Two 10 mm plates carry a belt drive between them and must stand 43 mm apart, face to face. Three identical pieces hold them, so we'll need 600 a year. They also have to line the plates up: a bearing in one plate must share its axis with a gearhead on the other.

Each plate has round seats for them in its inner face, 3.5 mm deep and 10 mm in diameter (10.2 mm for the third piece). An M6 screw comes through each plate in the middle of each seat and reaches 10 mm past the inner face. One piece stands between the strands of the belt, whose teeth can come as close as 11.8 mm to its axis. The plates are closed one after the other, so a piece mustn't spin while its second screw is tightened. Belt pull on the frame is about 440 N.

Distance and alignment both come from the ends, so this is a turned part, in 6061-T6 bar like a simple stud. Both spigots are cut in one chucking, which puts them on one axis.

Between its shoulders it measures 43 mm. The spigots are 9.98 mm in diameter and 3 mm long. They fit the 10 mm seats closely and end 0.5 mm short of the bottom, so the shoulders set the distance.

The body is 14 mm across. That leaves a 2 mm shoulder round each spigot and 4.8 mm to the belt's teeth.

M6 threads run 15 mm deep from each tip, in holes 19 mm deep. With 49 mm overall, 11 mm stays solid in the middle. A 3 mm cross hole, 2 mm deep near one end, takes a pin spanner that holds the piece while the second screw is tightened.

The model, in OpenSCAD:

```openscad
// Spacer.

$fn = 96;
eps = 0.01;

THREAD_D = 6;
CORE_D = 5;  // tap drill
PLATE_GAP = 43;
SPACER_D = 14;
SPACER_THREAD = 15;
SPACER_DRILLED = 19;
// for a pin spanner
TOMMY_D = 3;
TOMMY_Z = 3.5;
TOMMY_DEEP = 2;
SPIGOT_D = 9.98;
SPIGOT_L = 3;
SPIGOT_CHAMFER = 0.3;

// A hole from z = 0 down.
module bore(d, depth) {
    translate([0, 0, -depth])
        cylinder(d = d, h = depth + eps);
}

module tapped_bore() {
    bore(THREAD_D, SPACER_THREAD);
    bore(CORE_D, SPACER_DRILLED);
}

// The turned shape, from (radius, z) corners.
module body() {
    r = SPIGOT_D / 2;
    c = SPIGOT_CHAMFER;
    top = PLATE_GAP + SPIGOT_L;

    rotate_extrude()
        polygon([
            [0, -SPIGOT_L],
            [r - c, -SPIGOT_L],
            [r, -SPIGOT_L + c],
            [r, 0],
            [SPACER_D / 2, 0],
            [SPACER_D / 2, PLATE_GAP],
            [r, PLATE_GAP],
            [r, top - c],
            [r - c, top],
            [0, top]
        ]);
}

difference() {
    body();

    translate([0, 0, PLATE_GAP + SPIGOT_L])
        tapped_bore();
    translate([0, 0, -SPIGOT_L])
        rotate([180, 0, 0])
            tapped_bore();

    translate([0, -SPACER_D / 2, TOMMY_Z])
        rotate([90, 0, 0])
            bore(TOMMY_D, TOMMY_DEEP);
}
```
